A bent rod guards the plugs behind a camera head's base, and each of its two ends needs an anchor that spares the thin socket panel. Measured from the pan axis and the base's underside, the 8 mm rod end, with an M4 thread, bears on the panel's outside at x 48, z 7, and the panel's inner face lies 40 mm behind the axis. The base plate's top is at z 5; it ends at x 42.7, beyond which it is notched from 26.5 mm behind the axis, and an M3 screw comes up through it at x 37.5, 35 behind. A knock puts 50 N up or down on each end, acting 75.5 mm behind the axis. Nothing may hang below the underside. The head is used indoors, and 4,000 anchors a year serve both sides.

The rod's axis is only 2 mm above the base plate, so a plain block on the plate could not back the whole rod end. This one is stepped: a wing lies on the plate from x 32 to 43, and a tongue hangs in the notch from z 1.5 to 12, behind the full 8 mm of the rod.

That profile is laser-cut from 10 mm 6061-T6 plate. Two holes are then added in a jig: 4.5 mm clear for the M4 screw, and an M3 thread through the 7 mm wing.

The 10 mm thickness sets the lever against tipping. An upward knock turns the block about its front edge, 30 mm behind the axis, so the M3 screw takes 50 × 45.5/5 = 455 N. Seven millimetres of thread carries that easily.

The block is symmetrical front to back, so turned round it fits the other side.

The model, in build123d:

```python
"""Guard block. Takes the guard bar's load to the base plate, past the thin panel.

x counts from the pan axis and z from the base's underside, but y = 0 is the middle of the block, 35 mm behind the axis.
"""

from build123d import *

BASE_PLATE_T = 5
GUARD_X = 48
GUARD_Z = 7
GUARD_BLOCK_X = (32, 43, 53)
GUARD_BLOCK_Z = (1.5, 12)
GUARD_BLOCK_T = 10
GUARD_ANCHOR_X = 37.5
CLEAR = {2.2: 2.6, 3: 3.4, 4: 4.5}  # clearance holes


def guard_block_outline():
    """In (x, z): a wing that lies on the base plate, and a tongue that hangs in its notch."""
    (wing, step, end), (bottom, top) = GUARD_BLOCK_X, GUARD_BLOCK_Z
    with BuildSketch() as shape:
        Polygon((wing, BASE_PLATE_T), (step, BASE_PLATE_T), (step, bottom), (end, bottom), (end, top), (wing, top), align=None)
    return shape.sketch


with BuildPart() as block:
    extrude(Plane.XZ * guard_block_outline(), GUARD_BLOCK_T / 2, both=True)
    with Locations(Plane.XZ * Pos(GUARD_X, GUARD_Z)):
        Hole(CLEAR[4] / 2)
    with Locations((GUARD_ANCHOR_X, 0)):
        Hole(3 / 2)

result = block.part
```
